Behind the front wall of a small rover, this piece holds the charging socket and three indicator lamps in view through a window. The window's centre is the origin, y to the left, z up. The window is 37 x 19 mm in a 2 mm wall, and a trim plate of 36.6 x 18.6 mm is to be stuck on the piece so that it fills the window flush. M3 screws come through the wall at (±24.5, 0) and (±43.5, 14). The socket, with an M12 neck and two flats 11 mm apart, sits at (-9, 0) and must not turn when its nut is tightened. The lamps snap into 4 mm holes at (12, ±3.5) and (3.5, 0). The wall's flat part ends at z 19.9, where it bends back. A plug is pushed in and pulled out at every charge; 500 a year.

The piece is a flat backing plate, pulled against the inside of the wall. Plug forces then press it on the wall or hang on four screws. A laser-cut sheet of 1.5 mm 5052 suits this and the snap-in lamps.

It measures 98 x 32.5 mm. The ends and the top edge lie 5.5 mm from the centres of the outer screws, and the top stops at z 19.5, just below the wall's bend, so the plate lies flat.

The socket's hole is 12.2 mm with two flats 11.2 mm apart, which hold the neck while the nut is turned. Four 4.2 mm holes take pressed-in M3 nuts, because the space behind is hard to reach once the hull is built. The socket, its nut and the lamps are fitted on the bench and go in as one unit. Tumbling removes the burrs, and black anodise finishes it.

CAD program (CadQuery, mm):

```python
"""Front panel. x is forward, y to the left, z up. The window's centre, the brief's origin, lies here at (143, 0, 42), on the face that meets the wall."""

import cadquery as cq

HULL_L = 290
HULL_T = 2
WINDOW_Z = 42
PANEL_SCREWS = [(-24.5, WINDOW_Z), (24.5, WINDOW_Z)]  # y, z
PANEL_FLUSH_SCREWS = [(-43.5, 56), (43.5, 56)]
CLINCH_HOLE = {3: 4.2, 4: 5.4, 5: 6.4}
HALF_L = HULL_L / 2
THIN = 1.5  # thickness of the sheet
PANEL_W, PANEL_BOTTOM, PANEL_TOP = 98, 29, 61.5
JACK_Y, JACK_HOLE, JACK_FLATS = -9, 12.2, 11.2  # DC socket 7.4 x 5.0, M12: the rover also feeds a robot arm by a 5.5 x 2.5 plug, and neither plug fits the other's socket
PILOTS = {"charging": (12, WINDOW_Z + 3.5), "fault": (12, WINDOW_Z - 3.5), "adapter": (3.5, WINDOW_Z)}  # y, z of the charger's lamps
PILOT_HOLE = 4
PANEL_X = HALF_L - HULL_T

panel = (
    cq.Workplane("YZ", origin=(PANEL_X, 0, (PANEL_BOTTOM + PANEL_TOP) / 2))
    .rect(PANEL_W, PANEL_TOP - PANEL_BOTTOM)
    .extrude(-THIN)
    .edges("|X")
    .fillet(3)
)

jack = (
    cq.Workplane("YZ", origin=(PANEL_X, JACK_Y, WINDOW_Z))
    .circle(JACK_HOLE / 2)
    .extrude(-THIN)
    .intersect(
        cq.Workplane("YZ", origin=(PANEL_X, JACK_Y, WINDOW_Z))
        .rect(JACK_HOLE, JACK_FLATS)
        .extrude(-THIN)
    )
)
screws = (
    cq.Workplane("YZ", origin=(PANEL_X, 0, 0))
    .pushPoints(PANEL_SCREWS + PANEL_FLUSH_SCREWS)
    .circle(CLINCH_HOLE[3] / 2)
    .extrude(-THIN)
)
pilots = (
    cq.Workplane("YZ", origin=(PANEL_X, 0, 0))
    .pushPoints(list(PILOTS.values()))
    .circle(PILOT_HOLE / 2)
    .extrude(-THIN)
)

result = panel.cut(jack).cut(screws).cut(pilots)
```
